A small corner piece ties a horizontal chest bar to an upright on the front of a diving robot. Measure sideways from the upright's centre line and forward from its front face.

- Upright: 25 mm wide, with one M5 thread on its centre line, 12 mm deep
- Bar: 30 mm high, beginning 13 mm to the side; its front face is 8 mm forward of the upright's
- Bar threads: two M4, 21.5 mm to the side, 8 mm above and below centre, 15 mm deep
- The bar's end may be pushed back with 335 N
- Divers handle the chest, so no screw may stand out
- One shape should serve left and right
- Sea water; 80 a year

The two seats are 8 mm apart in depth, so the bracket is an L: 18 mm thick over the upright and 10 mm over the bar. It is milled from 6061-T6 flat bar in two set-ups. It is 30 mm high, like the bar, and symmetrical about mid-height, so turning it half round makes a left one into a right one.

The M5 head sits 6 mm deep with 12 mm of metal under it. The M4 heads sit 4 mm deep with 6 mm under them. None stands out.

A push on the bar tries to bend the thin ear where it leaves the upright, 9 mm from its screws. That is 335 × 9 = 3 N m, or 6 MPa in a 30 × 10 mm section.

The model, in build123d:

```python
"""Bar bracket, drawn where it sits on the robot: the upright's centre line is at x = 141.5 and its front face at y = -84.
Forward is -y, the bar lies toward -x, and z = 0 is the bar's mid-height."""

import math
from typing import NamedTuple
from build123d import *

CLEARANCE = {2.5: 2.9, 3: 3.4, 4: 4.5, 5: 5.5, 6: 6.6, 8: 9}
CAP_HEAD = {2.5: 4.5, 3: 5.5, 4: 7, 5: 8.5, 6: 10, 8: 13}
DRILL_POINT = 140
REAM_STOCK = 0.2
FRAME_X = 158
FRONT_Y = -84
SIDE_T = 4
INNER_X = FRAME_X - SIDE_T
BAR_W = 25
RAIL_X = INNER_X - BAR_W / 2
CROSS_H = 30
CROSS_Y = -92
CROSS_SCREW = (120, 8)
BRACKET_Y = -102
BRACKET_EAR_X = 112


class Holes(NamedTuple):
    """Like holes. Each mouth is a point on the surface; out is the way out of the material."""

    mouths: list
    out: tuple
    d: float
    depth: float
    through: bool = False
    pitch: float = 0
    sink: float = 0
    seat: tuple = ()
    reamed: bool = False

    @property
    def drill_d(self):
        return round((self.d - self.pitch - REAM_STOCK * self.reamed) * 20) / 20

    @property
    def drill_depth(self):
        return self.depth + (0 if self.through else 1.6 * self.pitch + 0.6 * self.reamed)


def on(axis, level, points):
    """Points of a face square to that axis."""
    return [{"x": (level, a, b), "y": (a, level, b), "z": (a, b, level)}[axis] for a, b in points]


NY = (0, -1, 0)


def seated(mouths, out, m, depth, grip):
    return Holes(mouths, out, CLEARANCE[m], depth, True, seat=(CAP_HEAD[m] + 0.5, depth - grip))


def turned(profile):
    """The half section of a turned piece from (diameter, z) or (diameter, z, chamfer) corners, as (radius, z)."""
    points, out = [Vector(p[0] / 2, p[1]) for p in profile], []
    for k, corner in enumerate(profile):
        ends = (points[k - 1], points[(k + 1) % len(points)]) if len(corner) > 2 else ()
        out += [points[k] + (e - points[k]).normalized() * corner[2] for e in ends] or [points[k]]
    return [(round(p.X, 4), round(p.Y, 4)) for p in out]


def spun(profile):
    """That half section, revolved about z."""
    return Solid.revolve(Face(Wire.make_polygon([(r, 0, z) for r, z in turned(profile)])), 360, Axis.Z)


def block(x, y, z):
    """A box between two values on each axis."""
    x, y, z = sorted(x), sorted(y), sorted(z)
    return Solid.make_box(x[1] - x[0], y[1] - y[0], z[1] - z[0], Plane((x[0], y[0], z[0])))


def span(width):
    return -width / 2, width / 2


def drill(*sets):
    """Takes holes out of the piece that is being built; blind ones end in the drill's point."""
    for h in sets:
        wall = [(h.sink + 1, 0.5), (h.d, (h.d - h.sink) / 2)] if h.sink else [(h.seat[0], 0.5), (h.seat[0], -h.seat[1]), (h.d, -h.seat[1])] if h.seat else [(h.d, 0.5)]
        point = h.drill_d / 2 / math.tan(math.radians(DRILL_POINT / 2))
        core = [(h.drill_d, -h.depth), (h.drill_d, -h.drill_depth)] if h.pitch or h.reamed else []
        floor = [(0, -h.depth)] if h.through else core + [(0, -h.drill_depth - point)]
        tool = spun([(0, 0.5), *wall, (h.d, -h.depth), *floor])
        add([tool.moved(Plane(m, z_dir=h.out).location) for m in h.mouths], mode=Mode.SUBTRACT)


CROSS_SCREWS = [(CROSS_SCREW[0], way * CROSS_SCREW[1]) for way in (1, -1)]
BAR_BRACKET_HOLES = [seated(on("y", BRACKET_Y, [(RAIL_X, 0)]), NY, 5, FRONT_Y - BRACKET_Y, 12), seated(on("y", BRACKET_Y, CROSS_SCREWS), NY, 4, CROSS_Y - BRACKET_Y, 6)]

with BuildPart() as bracket:
    add(block((BRACKET_EAR_X, INNER_X), (BRACKET_Y, FRONT_Y), span(CROSS_H)))
    add(block((BRACKET_EAR_X, INNER_X - BAR_W), (CROSS_Y, FRONT_Y), span(CROSS_H)), mode=Mode.SUBTRACT)
    drill(*BAR_BRACKET_HOLES)

result = bracket.part
```
